A 0.2 kg camera on a field robot's mast has to be tilted by hand through 85° and then stay put on rough ground. It is 80 mm wide, 85 mm high and 27 mm deep, with two M3 threads in its underside, 25 mm to each side of the middle and 12 mm behind its front. Two fixed brackets stand with their inner faces 42 mm to each side, each with an M5 hole on the tilt axis, and a crossbar's top lies 45 mm below that axis. One holder between camera and brackets is needed a year, for use outdoors.

The camera's threads are underneath and the pivots are at its sides, so the holder is a shallow bridge: a plate under the camera with an ear turned down at each end. It is laser cut from 2 mm 5052-H32 and folded twice.

The ears are 84 mm apart outside and meet the brackets face to face. An M5 screw with a lock nut clamps each joint, and friction holds the tilt. The camera's centre is about 54 mm from the axis, so its weight turns with 0.11 N m, or 0.5 N m with fivefold bumps. At a friction of 0.2 that needs about 370 N in each screw, which M5 gives easily.

The plate is 24 mm deep and lies with its upper face 11 mm above the axis, which leaves room for the nuts between the ears. The ears taper to tips 13 mm below the axis, well clear of the crossbar. Two 3.4 mm holes take the camera's screws.

The part in CadQuery (millimetres):

```python
"""Camera cradle. Origin on the pivot, in the camera's axes."""

import math

import cadquery as cq

SIDES = (1, -1)  # left, right
CLEAR = {3: 3.4, 4: 4.5, 5: 5.5, 6: 6.6}  # ISO 273 medium
CAMERA_W = 80
CAMERA_FRONT = -5
CAMERA_BOTTOM = 11
CAMERA_SCREW_X = 25
CRADLE_T, CRADLE_L, CRADLE_TIP = 2, 24, (20, -9)
ANGLE_X = CAMERA_W / 2 + CRADLE_T

half, middle = ANGLE_X - 2 * CRADLE_T, CAMERA_FRONT + CRADLE_L / 2
back = CAMERA_FRONT + CRADLE_L
bend_z = CAMERA_BOTTOM - 2 * CRADLE_T  # the bends' axes, at x = +-half
inner = CRADLE_T * math.sqrt(0.5)
outer = 2 * inner

# The plate and its two bends
cradle = (
    cq.Workplane("XZ", origin=(0, back, 0))
    .moveTo(-half, CAMERA_BOTTOM)
    .lineTo(half, CAMERA_BOTTOM)
    .threePointArc((half + outer, bend_z + outer), (ANGLE_X, bend_z))
    .lineTo(ANGLE_X - CRADLE_T, bend_z)
    .threePointArc((half + inner, bend_z + inner), (half, CAMERA_BOTTOM - CRADLE_T))
    .lineTo(-half, CAMERA_BOTTOM - CRADLE_T)
    .threePointArc((-half - inner, bend_z + inner), (-ANGLE_X + CRADLE_T, bend_z))
    .lineTo(-ANGLE_X, bend_z)
    .threePointArc((-half - outer, bend_z + outer), (-half, CAMERA_BOTTOM))
    .close()
    .extrude(CRADLE_L)
)

# The leaves that hang from the bends
drop, tip = CRADLE_TIP
corners = [
    (CAMERA_FRONT, bend_z),
    (tip, bend_z - drop),
    (tip + 6, bend_z - drop),
    (back - 3, bend_z - 8),
    (back, bend_z),
]
for s in SIDES:
    leaf = (
        cq.Workplane("YZ", origin=(s * ANGLE_X, 0, 0))
        .polyline(corners)
        .close()
        .extrude(-s * CRADLE_T)
    )
    cradle = cradle.union(leaf)

# Pivot holes
cradle = cradle.cut(
    cq.Workplane("YZ").circle(CLEAR[5] / 2).extrude(ANGLE_X + 1, both=True)
)

# Camera screw holes
cradle = cradle.cut(
    cq.Workplane("XY", origin=(0, middle, CAMERA_BOTTOM))
    .pushPoints([(s * CAMERA_SCREW_X, 0) for s in SIDES])
    .circle(CLEAR[3] / 2)
    .extrude(2 * CRADLE_T, both=True)
)

result = cradle
```
